- The inner tub of a robot's cargo box; guests reach into it.
- Datum: outer face of the box's rear wall, mid-plane, underside of the box.
- It enters from the rear through an opening 360.8 wide, from 34.6 to 278.4 high, corners about 30 above and 14 below.
- At the front, four screw bosses end 370 ahead of the datum face, at ±120 and 85 or 225 high. Their 3.5 mm screws come from inside the tub.
- Below the floor, side rails at about ±160 and two 30 mm wide blocks, 100 long, support it at a height of 35. One block is at +43, 205 to 305 ahead of the datum face, the other at -64, 15 to 115 ahead.
- The door's crank swings under the floor between +12 and +113, 24 to 186 ahead of the datum face. Its top is at 32.5.
- The shut door's foam gasket, 9 mm wide, lies 4 mm behind the datum face, along the opening's edge. The door can press it only lightly.
- Cargo: 10 kg, at least 25 litres. Spills are wiped out.
- 3,000 a year.

Guests see this piece and staff wipe it out, so it is one seamless tub with round corners, moulded in light grey ABS with 3 mm walls and a 5 mm floor. It holds about 30 litres.

A tub 373 mm deep needs draft, but cargo and supports need a level floor. The sides and roof therefore take all the draft, and the tub lies tilted by 0.55° in its mould.

The level floor rests on rails and blocks. Spanning from rail to rail alone, 3 mm of ABS would sag about 20 mm under 100 N, and 5 mm still over 4 mm.

Over the crank, a field about 200 mm square still lies free. If the floor were 3 mm thick, 100 N spread over the whole of it would bend this field about 1 mm, but 10 kg on a small foot in its middle would bend it 4 to 8 mm, and the crank is only 2.5 mm below. The floor is therefore 5 mm thick, which keeps that sag under 2 mm. The added 2 mm lie on top, so the underside stays at 35. Such a floor takes nearly three times as long to cool in the mould as the walls, which 3,000 a year allow.

A flange 5 mm wide at the sides and top covers the opening's edge and stops the tub against the rear wall. On the rim stands a bead 1.5 mm high and 1.2 wide. It sinks 0.5 mm into the door's gasket; so narrow a line seals with little force. Four 4 mm holes in the front wall take the screws.

CAD program (build123d, mm):

```python
"""Box liner. The datum face, the outside of the box's rear wall, is at y = BOX_REAR, 200 behind the origin; the front is toward -y."""

import math
from build123d import *

WALL = 3
FLOOR = 5  # keeps a small heavy foot from pressing it onto the crank
TAPPING_CLEAR = 4
BOX_REAR = 200
BOX_DRAFT = 0.55
LINER_HALF, LINER_Z, LINER_R, LINER_FRONT, LINER_FLANGE = 180, (35, 278), (30, 14), -170, 5
LINER_SCREWS = [(x, z) for x in (-120, 120) for z in (85, 225)]
BEAD_H = 1.5
BEAD_W = 1.2


def across(y):
    """The plane through y, with x and z as its axes; it faces the front."""
    return Plane.XZ.offset(-y)


def arch(half, z0, z1, crown, radii, inset=0, lean=0):
    """A front outline: flat bottom, crowned top, corner radii above and below; the sides lean in by lean."""
    half, z0, z1 = half - inset, z0 + inset, z1 - inset
    with BuildSketch() as outline:
        with BuildLine():
            left, right = (lean - half, z1 - crown), (half - lean, z1 - crown)
            Polyline(left, (-half, z0), (half, z0), right)
            ThreePointArc(right, (0, z1), left) if crown else Line(right, left)
        make_face()
        fillet(outline.vertices().group_by(Axis.Y)[-1], radii[0] - inset)
        if radii[1]:
            fillet(outline.vertices().group_by(Axis.Y)[0], radii[1] - inset)
    return outline.sketch


def lofted(*sections, ruled=True):
    """A solid through (plane, outline) sections."""
    with BuildPart() as body:
        loft([plane * outline.face() for plane, outline in sections], ruled=ruled)
    return body.part


def facing(x, y, z, way):
    return Plane((x, y, z), z_dir=way)


def sleeve(half, heights, crown, radii, wide_end, narrow_end, inset=0):
    """A deep body along y with a level floor: sides and roof take the draft."""
    fall = abs(narrow_end - wide_end) * math.tan(math.radians(BOX_DRAFT))
    way = math.copysign(inset, wide_end - narrow_end)
    return lofted((across(wide_end + way), arch(half, *heights, crown, radii, inset)),
                  (across(narrow_end + way), arch(half - fall, heights[0], heights[1] - 2 * fall, crown, radii, inset)))


def liner_body(inset, lift=0):
    """The tub's form, shrunk all round by inset; its floor is raised by lift as well."""
    with BuildPart() as body:
        add(sleeve(LINER_HALF, (LINER_Z[0] + lift, LINER_Z[1]), 0, LINER_R, BOX_REAR + WALL, LINER_FRONT, inset))
        fillet(body.faces().sort_by(Axis.Y)[0].edges(), 10 - inset)
    return body.part


def liner_rim():
    return arch(LINER_HALF + LINER_FLANGE, LINER_Z[0] - 1, LINER_Z[1] + LINER_FLANGE, 0, (LINER_R[0] + LINER_FLANGE, 8))


def liner_bead():
    with BuildPart() as bead:
        for side, mode in ((-1, Mode.ADD), (1, Mode.SUBTRACT)):
            rows = ((0, BEAD_W + 0.4), (BEAD_H, BEAD_W))
            add(lofted(*((across(BOX_REAR + WALL + y), arch(LINER_HALF, *LINER_Z, 0, LINER_R, (WALL + side * width) / 2)) for y, width in rows)), mode=mode)
    return bead.part


def liner_skin():
    with BuildPart() as skin:
        add([liner_body(0), liner_bead()])
        extrude(across(BOX_REAR + WALL) * liner_rim(), WALL, dir=(0, -1, 0))
    return skin.part


def liner_room():
    with BuildPart() as room:
        add(liner_body(WALL, FLOOR - WALL))
        for x, z in LINER_SCREWS:
            add(Solid.make_cylinder(TAPPING_CLEAR / 2, 5, facing(x, LINER_FRONT - 1, z, (0, 1, 0))))
    return room.part


with BuildPart() as liner:
    add(liner_skin())
    add(liner_room(), mode=Mode.SUBTRACT)

result = liner.part
```
